The work table of a bench router is made of eight equal strips side by side at 80 mm pitch. Please design the strip; we need 400 a year.

It lies on five cross bearers, 40 mm wide, centred at 0, ±235 and ±465 mm from its middle, and must reach over both end plates, whose outer faces are 982 mm apart. M5 screws come up through the bearers 30 mm either side of the strip's centre line. In the two edge strips they come at 30 and 10 mm, both on the inner side, and some sit 12 mm off the bearer's middle.

Users clamp work anywhere on top, at places no more than 25 mm apart across the table. One strip may have to carry 500 N midway between bearers. The cutter comes down to 21.5 mm above the bearers. Expect wood dust and aluminium chips.

Clamping anywhere along the strip calls for continuous slots, and an extruded profile has them without machining. I take an 80 x 20 mm section in 6063-T6, sawn to 982 mm and anodised.

Four T-slots in the top, 20 mm apart, keep that pitch across the joint to the next strip. Each is 6.2 mm wide at the mouth and 11 mm inside. The underside has the same four slots, so T-nuts take the bearers' screws at 30 or 10 mm from the centre and anywhere along the length. The strip needs no drilled hole, and edge and middle strips are alike.

Hollows between the slots leave walls of about 1.6 to 1.8 mm and a mass of 1.5 kg. The second moment is about 24,600 mm⁴. With 500 N in the middle of a 235 mm bay the stress is 500 x 235 / 4 x 10 / 24,600 = 12 MPa, and the sag 0.08 mm. At 20 mm high it stays under the cutter.

The model, in build123d:

```python
"""Bed section. 80 x 20 T-slot profile, slot 6."""

from build123d import *

FRAME_L = 970
FRAME_T = 6
BED_L = FRAME_L + 2 * FRAME_T
PLANK_W, PLANK_H, SLOT_PITCH, PLANK_CORE = 80, 20, 20, 4.2
SLOT_6 = [(3.1, 0), (3.1, 1.8), (5.5, 1.8), (5.5, 3.4), (2.8, 6.1)]  # half width and depth of a T-slot
PLANK_VOID = [(6.1, 2.8), (2.7, 6.2), (2.7, 8.2)]


def spread(count, pitch):
    """Even steps about zero."""
    return [(i - (count - 1) / 2) * pitch for i in range(count)]


def mirrored(half):
    """Corners of an outline that is symmetric about x = 0, from those of its right half."""
    return half + [(-c[0], *c[1:]) for c in reversed(half)]


def quarter_turns(points, count):
    for _ in range(count):
        points = [(-y, x) for x, y in points]
    return points


def t_slot(shape, x, face):
    """Corners of a slot in the face y = -face, from left to right."""
    return [(x - w, d - face) for w, d in shape] + [(x + w, d - face) for w, d in reversed(shape)]


PLANK_CORES = [(x, 0) for x in spread(4, SLOT_PITCH)]
PLANK_VOIDS = [[(x + u, v) for u, v in mirrored([(a, -b) for a, b in PLANK_VOID[::-1]] + PLANK_VOID)] for x in spread(3, SLOT_PITCH)]
PLANK_HALF = ([p for x, _ in PLANK_CORES for p in t_slot(SLOT_6, x, PLANK_H / 2)] + [(PLANK_W / 2 - 0.6, -PLANK_H / 2), (PLANK_W / 2, 0.6 - PLANK_H / 2)]
              + quarter_turns(t_slot(SLOT_6, 0, PLANK_W / 2), 1) + [(PLANK_W / 2, PLANK_H / 2 - 0.6), (PLANK_W / 2 - 0.6, PLANK_H / 2)])
PLANK_SECTION = PLANK_HALF + quarter_turns(PLANK_HALF, 2)

with BuildPart() as part:
    with BuildSketch():
        Polygon(*PLANK_SECTION, align=None)
        for void in PLANK_VOIDS:
            Polygon(*void, align=None, mode=Mode.SUBTRACT)
        with Locations(*PLANK_CORES):
            Circle(PLANK_CORE / 2, mode=Mode.SUBTRACT)
    extrude(amount=BED_L / 2, both=True)

result = part.part
```
